Plastic test cells, 24 long, 27 wide and 6 mm high, are pushed along a lane by a steel blade that can only rise near the lane's rear wall. This piece brings the push to the cell. Sizes are in mm from the blade's middle and the lane's centreline.
- Blade: 9 long, 2 thick, front face 11 behind the centreline, with an M3 thread 3.5 above the lane's floor.
- Lane: 28 wide, with 7 of headroom. A guide rib fills the headroom's top from 9.5 to 13.5 in front of the centreline.
- Cell entry: 25 long. At home it begins 16.5 ahead and must be clear.
- With the blade 50 forward, no cell may fit through the entry.
- Force: 10 N, peaks 20 N.
- Plasma splashes; wiped with disinfectant. 150 a year.

The blade stands 12 mm off the lane's middle, and a push there would turn the cell against the wall. The shoe therefore reaches across to 6 mm beyond the centreline, so its front face bears on the cell's middle. It still passes 3.5 mm clear of the guide rib.

Length does the second job. From 16 mm ahead of the blade to 24 mm behind it, the shoe just clears the entry at home. With the blade 50 mm forward, its tail leaves only 9.5 mm of the entry open, too little for a 24 mm cell.

It is milled from acetal, which slides on the lane if touched and isn't harmed by splashes. At 6 mm high it runs 0.5 mm above the floor and 0.5 mm below the ceiling. A 2 mm deep notch fits round the blade and stops the shoe from turning on its single M3 screw, whose head is sunk in a second notch in front.

The model, in FreeCAD:

```python
"""Pusher shoe. z = 0 is its underside, 0.5 above the lane's floor; +x is forward, +y to the rear."""

import FreeCAD as App
import Part
from FreeCAD import Vector

CELL_H = 6
BLADE_T = 2
BLADE_OUT = 16
PUSHER_W = 9
PUSHER_Y = 12
SHOE_L = 40
SHOE_FRONT = -6
SHOE_SEAT = -3


def block(x0, x1, y0, y1, z0, z1):
    return Part.makeBox(x1 - x0, y1 - y0, z1 - z0, Vector(x0, y0, z0))


rear, seat = PUSHER_Y + BLADE_T / 2, PUSHER_W / 2 + 0.05
shoe = block(BLADE_OUT - SHOE_L, BLADE_OUT, SHOE_FRONT, rear, 0, CELL_H)
shoe = shoe.cut(block(-seat, seat, rear - BLADE_T, rear, 0, CELL_H))
shoe = shoe.cut(block(-seat, seat, SHOE_FRONT, SHOE_SEAT, 0, CELL_H))
shoe = shoe.cut(Part.makeCylinder(3.2 / 2, rear - SHOE_SEAT, Vector(0, SHOE_SEAT, CELL_H / 2), Vector(0, 1, 0)))

result = shoe
Part.show(result)
```
